A bought worm gearbox has to be mounted on the upright of a winch base, square and central to the shaft. Design the piece between them; we need 250 a year.

Gearbox, from its mounting face: a 75 mm register 5 mm high, then a seal housing 70 mm across that ends at 11.5 mm, and the turning output hub, 40 mm across, that ends at 15 mm. Eight M8 holes, 14 mm deep, lie on a 90 mm circle at 45° steps.

Upright: 6.35 mm stainless plate with a 35 mm slot for the 25.4 mm shaft, and four 11 mm square holes on a 90 mm circle, at 45° to the slot. M10 studs pass through these to nuts on the far side. The plate has no room for the register, seal or hub.

The torque is 110 N m, and about 330 N m if the motor stalls. Salt spray and rain reach the joint. Mass on the foredeck counts.

The piece must swallow the register, the seal and 15 mm of hub, so it is a thick ring, 108 mm across and 22 mm thick. Aluminium 6061-T6 keeps it light. It is turned from hollow bar, drilled, grooved, tapped and anodised, with register and threads masked.

A 75 mm recess, 5.5 mm deep, centres the gearbox, and a 71 mm bore clears the seal and the hub.

Both bolt patterns share the 90 mm circle, so they alternate at 45°. Four M8 x 25 cap screws go into the gearbox. Their 14 mm counterbores are 11.5 mm deep, so the heads and 2 mm spring washers lie below the face that meets the plate. The 10.5 mm left under them gives 12.5 mm of thread in the gearbox.

Four M10 threads run through the full 22 mm for the studs. At stall each stud carries 330 / 0.045 / 4 = 1.8 kN sideways.

Bare aluminium at the register will need sealant in salt spray. The ring also needs a drain. Its bore reaches 35.5 mm below the shaft's axis, but the slot in the plate ends 17.5 mm below it, so without a drain up to 18 mm of salt water can stand in the ring and wet the seal and the underside of the hub. A groove 6 mm wide and 3 mm deep therefore crosses the face that meets the plate, from bore to rim through one of the counterbores. The 8 mm screw head there, on its 2 mm washer, lies 1.5 mm below the face, so the water runs out over it. The ring must be mounted with that groove at the bottom.

CAD program (OpenSCAD, mm):

```openscad
// Adaptor.

$fn = 192;

REGISTER_D = 75;
GEAR_PCD = 90;
ADAPTOR_D = 108;
ADAPTOR_T = 22;
ADAPTOR_BORE = 71;
REGISTER_DEPTH = 5.5;
CAP_HOLE = 9;
CAP_BORE = 14;
CAP_DEPTH = 11.5;
STUD_D = 10;
DRAIN_W = 6;
DRAIN_DEPTH = 3;  // a groove in the face that meets the plate, mounted at the bottom
RIM_CHAMFER = 0.5;

eps = 0.01;

module disc() {
    hull() {
        cylinder(d = ADAPTOR_D - 2 * RIM_CHAMFER, h = ADAPTOR_T);
        translate([0, 0, RIM_CHAMFER])
            cylinder(d = ADAPTOR_D, h = ADAPTOR_T - 2 * RIM_CHAMFER);
    }
}

module through_hole(d) {
    translate([0, 0, -eps])
        cylinder(d = d, h = ADAPTOR_T + 2 * eps);
}

module cap_hole() {
    through_hole(CAP_HOLE);
    translate([0, 0, ADAPTOR_T - CAP_DEPTH])
        cylinder(d = CAP_BORE, h = CAP_DEPTH + eps);
}

module adaptor() {
    difference() {
        disc();

        through_hole(ADAPTOR_BORE);
        translate([0, 0, -eps])
            cylinder(d = REGISTER_D, h = REGISTER_DEPTH + eps);

        for (a = [0 : 90 : 270]) {
            rotate(a)
                translate([GEAR_PCD / 2, 0, 0])
                    cap_hole();
            rotate(a + 45)
                translate([GEAR_PCD / 2, 0, 0])
                    through_hole(STUD_D);
        }

        // from the bore out past the rim, through a counterbore
        translate([-DRAIN_W / 2, -ADAPTOR_D, ADAPTOR_T - DRAIN_DEPTH])
            cube([DRAIN_W, ADAPTOR_D, DRAIN_DEPTH + eps]);
    }
}

adaptor();
```
